- Blows measuring air at a tapered shank inside a gauging ring; the gap between jet and shank sets the back pressure.
- Four jets share one circuit. At middle size they must together open as much as the circuit's 0.8 mm restrictor, 0.50 mm².
- Datum: the ring's bore wall, measured outwards along the jet. A middle-size shank stands 0.015 mm inside the wall.
- The seat is 3.4 mm across up to 5.535 mm, then 4 mm across. The jet goes in from outside and must end within 9.4 mm, where the feed groove begins.
- Used air leaves sideways through a 3 mm vent that crosses the narrow part of the seat.
- Shanks slide past and must never touch it. Air at 2 bar, with coolant about.
- 320 a year.

With a 0.8 mm orifice, four jets open 4 × π × 0.8 = 10 mm² for each millimetre of gap, so 0.50 mm² asks for 0.05. The shank gives 0.015 of that, and the nose stands 0.035 back from the wall, out of reach of passing shanks.

That recess cannot be left to a drilled depth. The jet therefore has a flat shoulder that lands on the step of its seat, and a nose turned long and ground to suit, nominally 5.5 long. The nose is 2 across, which leaves 0.7 all round for the air to reach the vent. The body is 3.96 in the 4 mm seat, a gap for retaining compound.

At 9 long overall, the jet ends short of the groove. A 1.6 throat, drilled 3.8 deep from behind, shortens the fine hole. Stainless 303 turns cleanly and does not rust in coolant.

The part in FreeCAD (millimetres):

```python
"""Bore jet. Origin: the middle of the nose."""

import math
import FreeCAD as App
import Part
from FreeCAD import Vector

DRILL_ANGLE = 118
GLUE_GAP = 0.04  # on diameter
JET_SEAT_D = 4
JET_BORE = 0.8
JET_CHAMFER = 0.1
JET_NOSE_D, JET_NOSE_L, JET_L = 2, 5.5, 9
JET_THROAT_D, JET_THROAT_DEPTH = 1.6, 3.8


def point_length(d):
    return d / 2 / math.tan(math.radians(DRILL_ANGLE / 2))


def flat_hole(d, depth):
    return Part.makeCylinder(d / 2, depth, Vector(0, 0, -depth))


def drilled_hole(d, depth):
    """A blind hole; its depth runs to the drill's tip."""
    tip = Part.makeCone(0, d / 2, point_length(d), Vector(0, 0, -depth))
    return flat_hole(d, depth - point_length(d)).fuse(tip)


def half_section(points):
    """The face of a turned piece, from its corners as (radius, z)."""
    corners = [Vector(r, 0, z) for r, z in points]
    return Part.Face(Part.makePolygon(corners + corners[:1]))


body_r = (JET_SEAT_D - GLUE_GAP) / 2
jet = half_section([(0, 0), (JET_NOSE_D / 2, 0), (JET_NOSE_D / 2, JET_NOSE_L), (body_r - JET_CHAMFER, JET_NOSE_L),
                    (body_r, JET_NOSE_L + JET_CHAMFER), (body_r, JET_L), (0, JET_L)])
jet = jet.revolve(Vector(0, 0, 0), Vector(0, 0, 1), 360)
top = Vector(0, 0, JET_L)
jet = jet.cut(drilled_hole(JET_THROAT_D, JET_THROAT_DEPTH).translated(top))
jet = jet.cut(flat_hole(JET_BORE, JET_L).translated(top))

result = jet.removeSplitter()
Part.show(result)
```
